A roaming robot looks for stair heads with two downward sensors in its lift-off shell. This piece holds one, and also centres the shell on the floor plate. Heights are from the shell's lower edge, which is 8 mm above the floor.

- Shell wall: 159 mm inside radius.
- Sensor: board 21.6 × 8.9 × 1.6 mm, with a body and lenses 8.8 mm deep below. It sees floors 5 to 50 mm away. Its leads come off one end of the board.
- Floor plate: from 2.5 to 4.5 mm up. Its rim clears the wall by 1 mm. Its notch is 24.6 mm wide and opens to the wall; its inner edge is 19.6 mm from the piece's place at the wall.
- The shell is lowered by hand, without a view of the notch.
- Load: half of a 25 N knock, sideways.
- Quantity: two a year.

One folded hood answers both tasks: its crown carries the sensor and its two legs fill the notch. It is 1.5 mm card, laser-cut and folded twice at a 1.5 mm inside radius.

The crown's underside is 20 mm up. Below it the board, body and lenses take 10.4 mm, so the lenses look from 9.6 + 8 = 17.6 mm above the floor, well inside the sensor's range. The hood is 24 mm wide, which covers the board and leaves 0.3 mm each side in the notch. It reaches 19 mm from the wall, leaving 0.6 mm at the inner edge. The ends stay open for the leads.

The legs run down to the shell's lower edge, past the floor plate but no nearer the floor. Their corners are chamfered 3 mm, so they find the notch blind. The weak spot is a push along the wall: 12.5 N then lands on about 1.5 × 1.5 mm of the inner leg's edge, above the chamfer, at 5.6 MPa. A push toward the middle bends the inner leg by only 1 − 0.6 = 0.4 mm before the wall meets the floor plate's rim, which takes the rest.

CAD program (CadQuery, mm):

```python
"""Floor bracket. A hood over the floor sensor. Its legs end level with the shell's lower edge, pointed to find the floor plate's notch."""

import cadquery as cq

BRACKET_CARD = 1.5
FLOOR_BRACKET = (19, 24, 20)  # reach, width and rise; its legs key the shell in that notch
KEY_LEAD = 3

reach, width, rise = FLOOR_BRACKET

inside = (
    cq.Workplane("XY", origin=(-reach / 2, 0, 0))
    .box(reach - 2 * BRACKET_CARD, width, rise, centered=(True, True, False))
    .edges("|Y and >Z")
    .fillet(BRACKET_CARD)
)

result = (
    cq.Workplane("XY", origin=(-reach / 2, 0, 0))
    .box(reach, width, rise + BRACKET_CARD, centered=(True, True, False))
    .edges("|Y and >Z")
    .fillet(2 * BRACKET_CARD)
    .cut(inside)
    .edges("|X and <Z")
    .chamfer(KEY_LEAD)
)
```
